- Arm of a quadcopter, from the centre frame out to a motor.
- Datum: the motor's axis at the height of the arm's outer end; x outward, z up.
- Outer end at x = -22. The motor's plate has a bonded plug 24 mm long that will be made to suit the bore.
- Root: a saddle 24.4 mm wide and 40 mm long, centred at x = -229, floor at z = -45. Clamp cap and arm together have 22 mm above that floor. Two vertical M3 bolts at x = -214 and -244. A liner props the root from inside.
- Three 2.3 mm wires and a light lead run inside, with a 13 × 5.2 mm plug, 9 mm long.
- Landing: 265 N up and 80 N sideways on a foot at x = 40, z = -320.
- About 0.5 kg at the tip; it must ring well above the rotors' 62 Hz.
- Tooling money is short. 120 a year.

Moulded carbon would be lighter, but it needs a mould of its own, so I bend aluminium tube. The saddle takes 24 mm of width, and 20 mm of height leaves room for the cap.

With a 1.8 mm wall and 209 mm free length, the tip's stiffness is about 180 N/mm. With 0.5 kg that rings near 95 Hz for a rigid root. At the outer bolt hole the landing gives 265 N × 254 mm = 67 N·m, or 97 MPa, and about 2.6 times that at the hole's edge, where a little metal may yield at 240 MPa. The 80 N sideways adds 80 N × 254 mm = 20 N·m of side bending and 80 N × 285 mm = 23 N·m of twist, or 16 MPa of shear. That brings the hole's edge to about 270 MPa, so a little metal does yield there; away from the hole the tube stays below 120 MPa.

The root lies 35 mm below the outer end, so the tube cranks down over a 44 mm run. Both bends have a 60 mm radius, three tube heights, with 14 mm straight between them. They stretch the outer wall by 10/60, or 17%, which would crack 6061 in T6, so the tube is bent in T4 and then aged to T6 for its 240 MPa. The tube is also straight where the plug and the saddle need it.

The bore is 20.4 × 16.4 mm and passes the wire plug. Two 3.2 mm holes take the bolts.

The part in CadQuery (millimetres):

```python
"""Front boom."""

import math

import cadquery as cq

M3_CLEAR = 3.2
BOOM_W, BOOM_H, BOOM_R, BOOM_WALL = 24, 20, 3, 1.8
BOOM_TIP = -22
BOOM_RISE = 35
FRONT_CRANK = -114
CRANK_RUN, CRANK_R = 44, 3 * BOOM_H
FRONT_CLAMP = -229
BOOM_TAIL = 22
CLAMP_BOLTS = 30
BORE_W, BORE_H, BORE_R = BOOM_W - 2 * BOOM_WALL, BOOM_H - 2 * BOOM_WALL, BOOM_R - BOOM_WALL
crank = FRONT_CRANK
clamp = FRONT_CLAMP

# Each bend starts and ends one tangent length from its corner
slope = math.atan2(BOOM_RISE, CRANK_RUN)
tangent = CRANK_R * math.tan(slope / 2)
dx, dz = tangent * math.cos(slope), tangent * math.sin(slope)
front, rear = crank + CRANK_RUN / 2, crank - CRANK_RUN / 2

path = (
    cq.Workplane("XZ")
    .moveTo(BOOM_TIP, 0)
    .lineTo(front + tangent, 0)
    .tangentArcPoint((front - dx, -dz), relative=False)
    .lineTo(rear + dx, -BOOM_RISE + dz)
    .tangentArcPoint((rear - tangent, -BOOM_RISE), relative=False)
    .lineTo(clamp - BOOM_TAIL, -BOOM_RISE)
    .wire()
)


def bar(width, height, radius):
    """Rounded bar along the boom's path."""
    profile = cq.Sketch().rect(width, height).vertices().fillet(radius)
    return cq.Workplane("YZ", origin=(BOOM_TIP, 0, 0)).placeSketch(profile).sweep(path)


bolts = (
    cq.Workplane("XY", origin=(clamp, 0, -BOOM_RISE))
    .rarray(CLAMP_BOLTS, 1, 2, 1)
    .circle(M3_CLEAR / 2)
    .extrude(BOOM_H, both=True)
)

result = bar(BOOM_W, BOOM_H, BOOM_R).cut(bar(BORE_W, BORE_H, BORE_R)).cut(bolts)
```
